Driven axle of a small toy car, turning at about 150 rpm in a plastic gear case. Positions in mm from its middle, positive to the right.
- Wheels: plastic hubs with blind 1.91 mm bores, floors at ±32.5, bores 8 deep.
- Bearings: greased 2.12 mm holes, from −11.1 to −8.1 and from 11.0 to 13.8.
- A free-running gear, bore 2.12, ends at 6.2 and needs a thrust face there.
- The output gear, bore 1.95, is pressed on from the right and must seat at 6.8.
- The teeth of a neighbouring wheel pass 2.36 from the axis. They end at 6.0, but end play can carry them past the thrust face.
- Torque: 50 mN·m when the wheels are held.
- Bending: 22 N on a tyre, 22.9 outside the nearer bearing, without a lasting bend.
- Dry, dusty floors. 20,000 a year.

Bending decides the steel. The bores call for a 2 mm rod, and 22 × 22.9 N·mm on its 0.785 mm³ section modulus gives 640 MPa. Soft wire would stay bent, so I use boron bolt steel, hardened after forming and nickel-plated. It must be tempered to class 10.9, which yields above 900 MPa; class 8.8 yields at 640 and would leave no margin.

The two gears need a stop between them. Upsetting the wire makes a shoulder in one blow with no extra ring to fit. It fills the 0.6 mm from 6.2 to 6.8 and is 3.6 mm across, so its 1.8 mm radius clears the passing teeth by 0.56 mm.

The rod is 65 mm long, so that its ends meet the floors of the hubs, and has 0.3 mm chamfers to start the presses. Fine knurls carry the torque. Under the wheels they stand to 2.05 mm, which still passes through the 2.12 mm bearings. Under the output gear the knurl stands to 2.2 mm for a firmer grip.

The model, in build123d:

```python
"""Driven axle; z runs to the right from its middle. A rod with a headed shoulder: the output gear is pressed against it on a higher knurl, and the free-running gear runs on its other face."""

import math
from build123d import *

AXLE_D, AXLE_LENGTH, AXLE_CHAMFER = 2, 65, 0.3
AXLE_SHOULDER_D = 3.6
CROWN_END = 7.4
OUTPUT_FROM = 8
CASE_Y = 1.2


def turned(profile):
    """The closed (r, z) profile revolved about z."""
    with BuildPart() as part:
        with BuildSketch(Plane.XZ):
            with BuildLine():
                Polyline(*profile, close=True)
            make_face()
        revolve(axis=Axis.Z)
    return part.part


def peg(at, d, z0, z1, draft=0):
    """A round of diameter d at z0 that narrows toward z1 by the draft."""
    narrow = d / 2 - abs(z1 - z0) * math.tan(math.radians(draft))
    return turned([(0, z0), (d / 2, z0), (narrow, z1), (0, z1)]).moved(Location((*at, 0)))


def make_front_axle():
    """A hardened rod with a fine knurl under each rim; the knurls are drawn smooth"""
    with BuildPart() as axle:
        Cylinder(AXLE_D / 2, AXLE_LENGTH)
        chamfer(axle.edges().filter_by(GeomType.CIRCLE), AXLE_CHAMFER)
    return axle.part


with BuildPart() as axle:
    add(make_front_axle())
    add(peg((0, 0), AXLE_SHOULDER_D, CROWN_END - CASE_Y, OUTPUT_FROM - CASE_Y))

result = axle.part
```
